- Holds a servo motor in line with a gearbox input and encloses the coupling between them.
- Datum: the gearbox's end face, on the shaft axis.
- Gearbox: recess 50 H7, 5 mm deep; four M8 threads on a 70 mm circle at 45°. The input shaft ends 20 mm past the datum.
- Motor: 110 mm spigot, four M8 screws on a 145 mm circle at 45°, flange 130 mm square, shaft 58 mm long. The shaft's tip must stand 22 mm from the datum.
- Coupling: 50 mm diameter, with a 30 mm nose that starts 2 mm from the datum.
- Its clamp screw is tightened from below, 43 mm from the datum and 17 mm to one side, with the motor in place.
- Torque 10 N m, up to 5,000 rpm. Dusty hall.
- 300 a year.

Length comes first: 22 mm plus a 58 mm shaft puts the motor face 80 mm from the gearbox. The torque is small, so I mill the piece from 6061-T6 billet.

A 50 mm spigot, 4 mm long, centres it on the gearbox, and a 110 mm recess, 10 mm deep, centres the motor. The inside is an 84 mm bell. The gearbox screws sit on its 9 mm floor, where their 13 mm heads reach 41.5 mm from the axis, so the bell just clears them and a key reaches them from the open end. A 42 mm hole lets the coupling's nose through.

The motor end is 130 mm square for 29 mm, deep enough for M8 threads of 19 mm. Behind it the body narrows to 108 mm. An M10 x 1 hole in the underside lines up with the clamp screw and can be plugged against dust.

CAD program (CadQuery, mm):

```python
"""Motor adapter."""

from math import cos, radians, sin
import cadquery as cq

G6 = 0.02
BREAK = 0.5
PITCH = {4: 0.7, 6: 1, 8: 1.25}
CLEAR = {6: 6.6, 8: 9}
PORT_PITCH = 1
TAP_DEPTH = 19
PORT_TAP = 10
NECK_END = 94
NECK_CIRCLE = 70
PILOT_D = 50
MOTOR_SHAFT_L = 58
COUPLING_L = 50
SPLINE_L = 20
CLAMP_L = 18
CLAMP_X = -17
ADAPTER_L, FRONT_W, FRONT_L, FRONT_R, REAR_W, REAR_R = 80, 130, 29, 8, 108, 6
MOTOR_PILOT, MOTOR_PILOT_DEPTH, MOTOR_CIRCLE, BELL_D, FLUTE_D = 110, 10, 145, 84, 10
FLUTE_ANGLES = [32, 148, 212, 328]
BELL_FLOOR, SPIGOT_L, PASSAGE_D, ACCESS_D = 9, 4, 42, 10  # a plugged hole below lets the key reach the clamp screw
COUPLING_Z = NECK_END + ADAPTER_L - MOTOR_SHAFT_L - SPLINE_L  # pushed home on the motor shaft
DIAGONALS = range(45, 360, 90)


def polar(r, angle):
    return r * cos(radians(angle)), r * sin(radians(angle))


NECK_HOLES = [polar(NECK_CIRCLE / 2, a) for a in DIAGONALS]
MOTOR_HOLES = [polar(MOTOR_CIRCLE / 2, a) for a in DIAGONALS]
FLUTES = [polar(BELL_D / 2, a) for a in FLUTE_ANGLES]
ACCESS = (CLAMP_X, -REAR_W / 2, COUPLING_Z - NECK_END + COUPLING_L - CLAMP_L / 2)


def port(d, depth):
    mouth = cq.Workplane("XZ", origin=ACCESS)
    thread = mouth.circle(d / 2).extrude(-PORT_TAP)
    drill = mouth.circle((d - PORT_PITCH) / 2).extrude(-depth)
    return thread.union(drill)


rear = (
    cq.Workplane("XY")
    .rect(REAR_W, REAR_W)
    .extrude(ADAPTER_L - FRONT_L)
    .edges("|Z")
    .fillet(REAR_R)
)
front = (
    cq.Workplane("XY", origin=(0, 0, ADAPTER_L - FRONT_L))
    .rect(FRONT_W, FRONT_W)
    .extrude(FRONT_L)
    .edges("|Z")
    .fillet(FRONT_R)
)
spigot = (
    cq.Workplane("XY")
    .circle((PILOT_D - G6) / 2)
    .extrude(-SPIGOT_L)
    .faces("<Z")
    .edges()
    .chamfer(BREAK)
)

adapter = (
    rear.union(front)
    .union(spigot)
    .faces(">Z").workplane(origin=(0, 0, 0))
    .hole(PASSAGE_D)
    .faces(">Z").workplane(origin=(0, 0, 0))
    .hole(BELL_D, ADAPTER_L - BELL_FLOOR)
    .faces(">Z").workplane(origin=(0, 0, 0))
    .hole(MOTOR_PILOT, MOTOR_PILOT_DEPTH)
    .faces(">Z").edges()
    .chamfer(BREAK)
)

adapter = (
    adapter.faces(">Z").workplane(origin=(0, 0, 0))
    .pushPoints(FLUTES)
    .hole(FLUTE_D, ADAPTER_L - BELL_FLOOR)
    .faces(">Z").workplane(origin=(0, 0, 0))
    .pushPoints(NECK_HOLES)
    .hole(CLEAR[8])
    .faces(">Z").workplane(origin=(0, 0, 0))
    .pushPoints(MOTOR_HOLES)
    .hole(8, TAP_DEPTH)
    .faces(">Z").workplane(origin=(0, 0, 0))
    .pushPoints(MOTOR_HOLES)
    .hole(round(8 - PITCH[8], 1), TAP_DEPTH + 2 * PITCH[8])
    .cut(port(ACCESS_D, REAR_W / 2))
)

result = adapter
```
